- Needed: 20 a year, two in each rover, one per side.
- Job: closes the open outer half of a bumper leg's guide, and keeps the leg from being pulled out forward.
- Datum: the guide's axis; x outboard, z up, y aft from the cover's front edge.
- Seat in the arm: y −18.3 to −11.3, 11 high, flush with the arm's side at x 5.9. The arm's half of the bore is 7.1 across.
- Two 1.6 mm screws run aft into the arm at x 4.3, z ±3.9.
- Leg: 6.5 across, slides 4 aft from rest. It has a groove 3.2 high, from x 1.5 outward, whose rear end stands at y −13.5 at rest.
- Load: a 50 N tug at the bar, all on one side.

A tongue in the leg's groove holds the bar without any extra pin. It is 2.6 high in a groove of 3.2, reaches in to 1.8 mm from the axis, and ends at y −13.5, where the groove's end meets it at rest. Its root is 2.6 x 3 mm, so a 50 N tug shears it with 6.4 MPa. PA12 bears that well.

The block fills its seat, 5.9 x 7 x 11 mm, and carries the other half of the 7.1 bore with 2.35 mm of wall to the outer side. It is printed in powder with the guide upright, which keeps the bore round, and dyed black.

Screw holes of 1.8 mm run the full length, with only 0.7 mm of wall outside them. The shape is the same above and below the axis, so one block turned over fits the other side.

The model, in OpenSCAD:

```openscad
// End block. Closes the bar's guide from the side; its origin lies on the guide's axis.

$fn = 96;

M1_6_CLEAR = 1.8;
HALF = 79.5;
BAR_D = 6.5;
BAR_X = 73.6;
GUIDE_PLAY = 0.6;
TONGUE_END = -13.5;
TONGUE_L = 3;
TONGUE_W = 2.6;
TONGUE_TIP = 1.8;
ARM_FRONT = -18.3;
ARM_H = 11;
BLOCK_L = 7;
BLOCK_BOLT = [4.3, 3.9];  // outward and up from the leg: a 5 mm nut driver passes the bar
SIDES = [1, -1];
eps = 0.01;

// A box between two values on each axis, low value first.
module slab(x, y, z) {
    translate([x[0], y[0], z[0]])
        cube([x[1] - x[0], y[1] - y[0], z[1] - z[0]]);
}

// A cutter along y, through the whole block.
module bore(d, x = 0, z = 0) {
    translate([x, ARM_FRONT + BLOCK_L + eps, z])
        rotate([90, 0, 0])
            cylinder(d = d, h = BLOCK_L + 2 * eps);
}

module block() {
    difference() {
        slab([0, HALF - BAR_X], [ARM_FRONT, ARM_FRONT + BLOCK_L], [-ARM_H / 2, ARM_H / 2]);
        bore(BAR_D + GUIDE_PLAY);
        for (s = SIDES)
            bore(M1_6_CLEAR, BLOCK_BOLT[0], s * BLOCK_BOLT[1]);
    }
    slab([TONGUE_TIP, BAR_D / 2 + 1], [TONGUE_END - TONGUE_L, TONGUE_END], [-TONGUE_W / 2, TONGUE_W / 2]);
}

block();
```
